An encoder's dust cap has a window through which one round cable, 2.5 mm thick, leaves. Close that window round the cable. The cap's wall is 2.2 mm thick. Measured at its outer face, the window is 10 × 4.6 mm with 1 mm corners, and it narrows inward at 3° a side. The cable passes through the window's centre, square to the wall. Just 0.2 mm inside the wall sits the connector, so nothing may reach further in than that. The seal goes in from outside, by hand, after the cap is on, and must stay put under vibration. The cable can be threaded through it before its far plug is fitted. Expect traces of oil, and −15 to 80 °C. We use 3,000 a year.

With only 0.2 mm behind the wall there is no room for a barb, so squeeze has to hold the seal. The plug part is 10.6 × 5.2 mm at the outer face, 0.3 mm a side larger than the window. It tapers at the same 3°, so the squeeze is even through the wall, and the taper also helps it start by thumb. It is 1.7 mm long, 0.5 mm less than the wall's thickness.

It is shorter because rubber keeps its volume. Halfway through the wall its section round the cable is squeezed from 47.5 to 38.7 mm², so the plug part grows to 1.7 × 47.5 / 38.7 = 2.1 mm and stays within the wall. A plug part as long as the wall would grow to 2.2 × 47.5 / 38.7 = 2.7 mm. Even if half of the extra 0.5 mm went outward, the rest would reach 0.25 mm past the wall, and the connector is only 0.2 mm away.

Outside, a lip 1 mm thick and 1 mm wider than the window all round stops it from being pushed through and covers the edge.

The cable's hole is 2.4 mm, slightly under the 2.5 mm cable, so it closes on the jacket. It needs no slit, as the cable is threaded before its plug goes on.

Nitrile rubber stands the oil and the temperature. The seal is moulded, and the tapers release it from the mould.

The part in build123d (millimetres):

```python
"""Cap seal. It stops the cap's window, from z = 0 inward. The encoder's cable is threaded through it before it gets its plug."""

from build123d import *

DRAFT_SHORT = 3
CAP_WALL = 2.2
CAP_WINDOW = (10, 4.6)
ENCODER_WIRE = 2.5
CAP_SEAL_GRIP = 0.3
CAP_SEAL_LENGTH = 1.7  # squeezed, it grows to 2.1 and stays within the wall
WIRE_GRIP = 0.1
CAP_SEAL_LIP = 1

with BuildPart() as seal:
    with BuildSketch():
        RectangleRounded(*[size + 2 * CAP_SEAL_GRIP for size in CAP_WINDOW], 1 + CAP_SEAL_GRIP)
    extrude(amount=CAP_SEAL_LENGTH, taper=DRAFT_SHORT)
    with BuildSketch():
        RectangleRounded(*[size + 2 * CAP_SEAL_LIP for size in CAP_WINDOW], 1 + CAP_SEAL_LIP)
    extrude(amount=-CAP_SEAL_LIP, taper=DRAFT_SHORT)
    Cylinder((ENCODER_WIRE - WIRE_GRIP) / 2, 4 * CAP_WALL, mode=Mode.SUBTRACT)

result = seal.part
```
